Body of a sealed pneumatic gripper for wet, dusty places; 800 a year. Datum: centre of mounting face, X along jaws, Y rearward, Z up, mm.
- Jaws: 27.955 wide, 27.935 high, axis Z 63.5, play 0.05 at most; each 1,200 N, 70 N m roll.
- Jaw seals: centred X ±46, bead 2.6 wide.
- Wedge: 39x14, enters from above; its crossbar, 6.945x34.905, slides Z 50.7 to 72.4 under 1.5 kN sideways.
- Piston: 40 bore, axis Y 1.5, top stop Z 44.5, 10 rod, 8 bar, metered inside.
- Top cover: steel, 85x5.8, underside Z 78.7, backs the guide's roof; M5 on 40x38, two 3 mm dowels at X -12, Y -21 and X 12, Y 21. Base cover: 54.3x3.8, M4 on 34x38.
- Plate: 66x38, M6 below or M5 above, 9 sleeves; air at X ±23, Y 14.5.
- Front: two M6, 66 apart, Z 42; M5 fittings; two size 8 switches, 10 apart.
- Each end: two M3 for a sensor block, Y 6.2, Z 32.5 and 39.5.

Jaw guide, crossbar ways and cylinder must line up, so they are cut in one block. It is 7075-T6, milled, fine-bored, broached and hard anodised, because the jaws' moments press hard on the guide's walls.

The tunnel is 28 mm square, and its coat closes it by 0.025, leaving the jaws 0.02 mm of play across and 0.04 in height. Its 4.5 mm corners keep the flats wide. The wedge enters through a 41 x 15.4 window, so the roof still bears beside it. Only 1.2 mm thick, the roof leans on the steel cover.

Two ways, 7 wide and 35 across, take the crossbar's side force. Each ends in a wider, rounded pocket that gives the broach chip room.

With the bore 1.5 mm to the rear, 1.8 mm of wall stands behind the 4.5 mm deep switch slots. Centred, it would be about 0.3.

Drillings join the front ports to the plate inlets, and a 1.5 mm feed on each side of the piston meters the air.

CAD program (build123d, mm):

```python
"""Housing."""

import math
from build123d import *

M3, M4, M5, M6 = (3, 0.5), (4, 0.7), (5, 0.8), (6, 1.0)
EDGE, FINE_EDGE, THREAD_MOUTH = 0.3, 0.2, 0.1  # broken edges and hole mouths
POINT = 0.5 / math.tan(math.radians(59))  # length of a drill's point, per mm of diameter
HEIGHT, DEPTH = 84.5, 49.5
BODY_L, STEP_Z, STEP_R = 80.5, 45, 1
HEAD_L, HEAD_CORNER_L, HEAD_CORNER_R = 101, 96.5, 1
FRONT_Y = -DEPTH / 2
JAW_Z = 63.5
GUIDE_W, GUIDE_H = 28, 28
GUIDE_R, GUIDE_LEAD, GUIDE_LEAD_R = 4.5, 0.5, 6  # nearly square, so that wide flats take the jaws' moments
JAW_R = 9
SLEEVE_D, SLEEVE_SEAT_L = 9, 2.1  # 9 H7 seat for a ZBH-9 centring sleeve
MOUTH_GAP = 2
SEAL_X, SEAL_GROOVE_W, SEAL_GROOVE_GAP = 46, 3.2, 2.6
WINDOW_L, WINDOW_W, WINDOW_R = 41, 15.4, 2.2  # the wedge goes in here; the jaws bear on the roof beside it and beyond its ends
WAY_W = 7
WAY_SPAN = 35
RUNOUT_D, RUNOUT_Y, RUNOUT_H, RUNOUT_Z = 12, 12.7, 1.5, 49.7  # chip room at the foot of each way
BORE_D, BORE_Y, ROOF_Z, BORE_LEAD = 40, 1.5, 44.5, 0.8
ROD_HOLE_D = 10.2  # clear of the rod: only its O-ring touches
ROD_GROOVE_D = 12.5
ROD_GROOVE_W = 2
ROD_SEAL_Z = (ROOF_Z + JAW_Z - GUIDE_H / 2) / 2
TOP_T = 5.8
TOP_SEAT_L = 85.2
SEAT_R = 0.5
TOP_Z = HEIGHT - TOP_T
TOP_SCREW_X = 40
TOP_SCREW_Y = 38
M5_CLEAR_D = 5.5
TOP_THREAD_L, TOP_DRILL_L = 11.5, 14.5
DOWEL_X, DOWEL_Y = 12, 21
DOWEL_IN = 5.5
DOWEL_PRESS_D = 2.98
RECESS_L = 54.8
RECESS_H = 4
BASE_SCREW_X = 34
BASE_SCREW_Y = 38
BASE_THREAD_L, BASE_DRILL_L = 9.5, 12
MOUNT_X, MOUNT_Y = 66, 38
MOUNT_D, MOUNT_THREAD_L = 5.1, 14  # above the cross holes they open out to M5 clearance
CROSS_Z, CROSS_D, CROSS_HEAD_D, CROSS_HEAD_L = 42, 6.6, 10.5, 28.5
BLOCK_Y, BLOCK_Z, BLOCK_THREAD_L, BLOCK_DRILL_L = 6.2, 32.5, 4.5, 6.5  # M3 for a sensor block
BLOCK_PITCH = 7  # its second thread, under the head
SLOT_PITCH, SLOT_W, SLOT_TOP_Z = 10, 5.5, 56.3
SLOT_INNER_W, SLOT_DEEP, SLOT_LIP = 6.5, 4.5, 1  # the cutter leaves the floor's corners sharp
PORT_X, PORT_Z, PORT_THREAD_L = 24.5, 35.5, 6.5
PLUG_X = -24
PLUG_Z = 46
VENT_X = 5.5  # the filter on the right, the grease port on the left
AIR_D, AIR_L = 4.2, 40.5  # drillings from the front
VENT_THREAD_L, VENT_DRILL_L, VENT_D, VENT_L = 5.2, 6.4, 2.5, 11.5  # they step down to pass the wedge's way
RISER_X, RISER_Y, RISER_L = 23, 14.5, 32.5  # upright drillings from the base ports to the front ports' drillings
RISER_SEAT_D = 7.2
RISER_SEAT_H = 1.2
SCALLOP_R, SCALLOP_H, SCALLOP_DEEP = 12.5, 2, 5.5  # from the plugged drilling to the top of the bore
FEED_D = 1.5  # a narrow feed from each riser meters the air, in and out: it sets the stroke times and spares the stops
UPPER_FEED_AT = Vector(-RISER_X, RISER_Y, RECESS_H + RISER_L)  # upright, from the left riser's end to the plugged drilling
UPPER_FEED_L = PLUG_Z - UPPER_FEED_AT.Z
FEED_Z, FEED_ANGLE = 13, 45  # slanted, from the right riser to the foot of the bore
FEED_WAY = Vector(RISER_X, RISER_Y - BORE_Y, 0).normalized()
FEED_AT = Vector(0, BORE_Y, FEED_Z) + FEED_WAY * BORE_D / 2
FEED_ALONG = FEED_WAY * math.cos(math.radians(FEED_ANGLE)) + Vector(0, 0, math.sin(math.radians(FEED_ANGLE)))
FEED_L = (Vector(RISER_X, RISER_Y, FEED_Z) - FEED_AT).length / math.cos(math.radians(FEED_ANGLE))


def pattern(length, width):
    return [(sx * length / 2, sy * width / 2) for sx, sy in ((-1, -1), (1, -1), (1, 1), (-1, 1))]


MOUNTS = pattern(MOUNT_X, MOUNT_Y)
TOP_SCREWS = pattern(TOP_SCREW_X, TOP_SCREW_Y)
BASE_SCREWS = pattern(BASE_SCREW_X, BASE_SCREW_Y)
DOWELS = [(-DOWEL_X, -DOWEL_Y), (DOWEL_X, DOWEL_Y)]
RISERS = [(-RISER_X, RISER_Y), (RISER_X, RISER_Y)]
FRONT = Plane.XZ.offset(DEPTH / 2)
TOP = (Align.CENTER, Align.CENTER, Align.MAX)


def core(thread):
    """The tap drill of a thread."""
    return round(thread[0] - thread[1], 1)


def drilling(*steps, mouth=EDGE, point=True):
    """A stepped hole down from z = 0: each step is (diameter, depth)."""
    first = steps[0][0] / 2
    outline, top = [(0, 0), (first + mouth, 0)], mouth
    for d, depth in steps:
        outline += [(d / 2, -top), (d / 2, -depth)]
        top = depth
    outline.append((0, -top - point * POINT * steps[-1][0]))
    with BuildPart() as hole:
        with BuildSketch(Plane.XZ):
            Polygon(*dict.fromkeys(outline), align=None)
        revolve(axis=Axis.Z)
    return hole.part


def tapped(thread, thread_l, drill_l):
    return drilling((thread[0], thread_l), (core(thread), drill_l), mouth=THREAD_MOUTH)


def cut(hole, places, facing):
    """Sinks the hole at each place into a face that looks the given way."""
    with Locations(*[Plane(place, z_dir=facing) for place in places]):
        add(hole, mode=Mode.SUBTRACT)


def nose_section(gap=0):
    """The outline that the jaw seal follows, gap outside the guide's flats."""
    with BuildSketch() as section:
        RectangleRounded(GUIDE_W + 2 * gap, GUIDE_H + 2 * gap, JAW_R + gap)
    return section.sketch


def head_plan():
    """The head from above, crowned at both ends."""
    with BuildSketch() as plan:
        with BuildLine():
            end = ThreePointArc((HEAD_CORNER_L / 2, FRONT_Y), (HEAD_L / 2, 0), (HEAD_CORNER_L / 2, -FRONT_Y))
            mirror(end, Plane.YZ)
            Line((-HEAD_CORNER_L / 2, FRONT_Y), end @ 0)
            Line((-HEAD_CORNER_L / 2, -FRONT_Y), end @ 1)
        make_face()
        fillet(plan.vertices(), HEAD_CORNER_R)
    return plan.sketch


with BuildPart() as housing:
    # Block with crowned ends, stepped in below the head
    extrude(head_plan(), amount=HEIGHT)
    with BuildSketch(Plane.XZ):
        with Locations((-BODY_L, 0), (BODY_L, 0)):
            RectangleRounded(BODY_L, 2 * STEP_Z, STEP_R)
        with Locations((0, HEIGHT)):
            RectangleRounded(TOP_SEAT_L, 2 * TOP_T, SEAT_R)
        RectangleRounded(RECESS_L, 2 * RECESS_H, SEAT_R)
    extrude(amount=DEPTH, both=True, mode=Mode.SUBTRACT)
    chamfer(housing.edges().group_by(Axis.Z)[-1], EDGE)

    # Jaw guide, with a lead-in, a seal groove and a mouth at each end
    with BuildSketch(Plane.YZ):
        with Locations((0, JAW_Z)):
            RectangleRounded(GUIDE_W, GUIDE_H, GUIDE_R)
    extrude(amount=HEAD_L, both=True, mode=Mode.SUBTRACT)
    for side in (-1, 1):
        guide_end = Plane((side * (SEAL_X - SEAL_GROOVE_W / 2), 0, JAW_Z), (0, side, 0), (side, 0, 0))
        for gap, length in ((SEAL_GROOVE_GAP, SEAL_GROOVE_W), (MOUTH_GAP, HEAD_L / 2 - SEAL_X + SEAL_GROOVE_W)):
            extrude(guide_end * nose_section(gap), amount=length, mode=Mode.SUBTRACT)
        with BuildSketch(guide_end):
            RectangleRounded(GUIDE_W + 2 * GUIDE_LEAD, GUIDE_H + 2 * GUIDE_LEAD, GUIDE_LEAD_R + GUIDE_LEAD)
        extrude(amount=-2 * GUIDE_LEAD, taper=45, mode=Mode.SUBTRACT)

    # Window for the wedge, its lower edge broken where the jaws pass, and the ways of its crossbar
    with BuildSketch(Plane.XY.offset(TOP_Z)):
        RectangleRounded(WINDOW_L, WINDOW_W, WINDOW_R)
    extrude(amount=JAW_Z - TOP_Z, mode=Mode.SUBTRACT)
    chamfer(housing.faces().filter_by(Plane.XY).filter_by_position(Axis.Z, JAW_Z + GUIDE_H / 2 - 0.01, JAW_Z + GUIDE_H / 2 + 0.01)[0].inner_wires()[0].edges(), FINE_EDGE)
    with BuildSketch(Plane.XY.offset(TOP_Z)):
        Rectangle(WAY_W, WAY_SPAN)
    extrude(amount=RUNOUT_Z - TOP_Z, mode=Mode.SUBTRACT)
    with BuildSketch(Plane.XY.offset(RUNOUT_Z)):
        SlotCenterToCenter(2 * RUNOUT_Y, RUNOUT_D, rotation=90)
    extrude(amount=RUNOUT_H, mode=Mode.SUBTRACT)

    # Cylinder, rod hole and rod seal groove
    cut(drilling((BORE_D, ROOF_Z - RECESS_H), mouth=BORE_LEAD, point=False), [(0, BORE_Y, RECESS_H)], (0, 0, -1))
    cut(drilling((ROD_HOLE_D, JAW_Z - ROOF_Z)), [(0, BORE_Y, JAW_Z - GUIDE_H / 2)], (0, 0, 1))
    with Locations((0, BORE_Y, ROD_SEAL_Z)):
        Cylinder(ROD_GROOVE_D / 2, ROD_GROOVE_W, mode=Mode.SUBTRACT)

    # Sensor slots
    for width, start, depth in ((SLOT_W, 0, SLOT_LIP), (SLOT_INNER_W, SLOT_LIP, SLOT_DEEP - SLOT_LIP)):
        with BuildSketch(FRONT.offset(-start)):
            with GridLocations(SLOT_PITCH, 0, 2, 1):
                SlotCenterToCenter(2 * SLOT_TOP_Z - SLOT_W, width, rotation=90)
        extrude(amount=-depth, mode=Mode.SUBTRACT)

    # Mounting holes
    cut(drilling((M5_CLEAR_D, TOP_Z - CROSS_Z), (MOUNT_D, TOP_Z), mouth=THREAD_MOUTH), [(x, y, TOP_Z) for x, y in MOUNTS], (0, 0, 1))
    cut(drilling((SLEEVE_D, SLEEVE_SEAT_L), (M6[0], MOUNT_THREAD_L), point=False), [(x, y, 0) for x, y in MOUNTS], (0, 0, -1))
    cut(drilling((CROSS_HEAD_D, CROSS_HEAD_L), (CROSS_D, DEPTH)), [(s * MOUNT_X / 2, FRONT_Y, CROSS_Z) for s in (-1, 1)], (0, -1, 0))
    cut(drilling((SLEEVE_D, SLEEVE_SEAT_L), point=False), [(s * MOUNT_X / 2, -FRONT_Y, CROSS_Z) for s in (-1, 1)], (0, 1, 0))
    for side in (-1, 1):
        cut(tapped(M3, BLOCK_THREAD_L, BLOCK_DRILL_L), [(side * BODY_L / 2, BLOCK_Y, BLOCK_Z + k * BLOCK_PITCH) for k in (0, 1)], (side, 0, 0))

    # Threads and dowel holes for the covers
    cut(tapped(M5, TOP_THREAD_L, TOP_DRILL_L), [(x, y, TOP_Z) for x, y in TOP_SCREWS], (0, 0, 1))
    cut(drilling((DOWEL_PRESS_D, DOWEL_IN + 1)), [(x, y, TOP_Z) for x, y in DOWELS], (0, 0, 1))
    cut(tapped(M4, BASE_THREAD_L, BASE_DRILL_L), [(x, y, RECESS_H) for x, y in BASE_SCREWS], (0, 0, -1))

    # Air ways
    cut(tapped(M5, PORT_THREAD_L, AIR_L), [(-PORT_X, FRONT_Y, PORT_Z), (PORT_X, FRONT_Y, PORT_Z), (PLUG_X, FRONT_Y, PLUG_Z)], (0, -1, 0))
    for hole in (tapped(M5, VENT_THREAD_L, VENT_DRILL_L), drilling((VENT_D, VENT_L))):
        cut(hole, [(s * VENT_X, FRONT_Y, JAW_Z) for s in (-1, 1)], (0, -1, 0))
    cut(drilling((RISER_SEAT_D, RISER_SEAT_H), (AIR_D, RISER_L), mouth=0), [(x, y, RECESS_H) for x, y in RISERS], (0, 0, -1))
    cut(drilling((FEED_D, UPPER_FEED_L), mouth=0), [UPPER_FEED_AT], (0, 0, -1))
    with Locations((SCALLOP_R - SCALLOP_DEEP - BORE_D / 2, BORE_Y, ROOF_Z)):
        Cylinder(SCALLOP_R, SCALLOP_H, align=TOP, mode=Mode.SUBTRACT)
    cut(drilling((FEED_D, FEED_D + FEED_L), mouth=0), [FEED_AT - FEED_ALONG * FEED_D], -FEED_ALONG)

result = housing.part
```
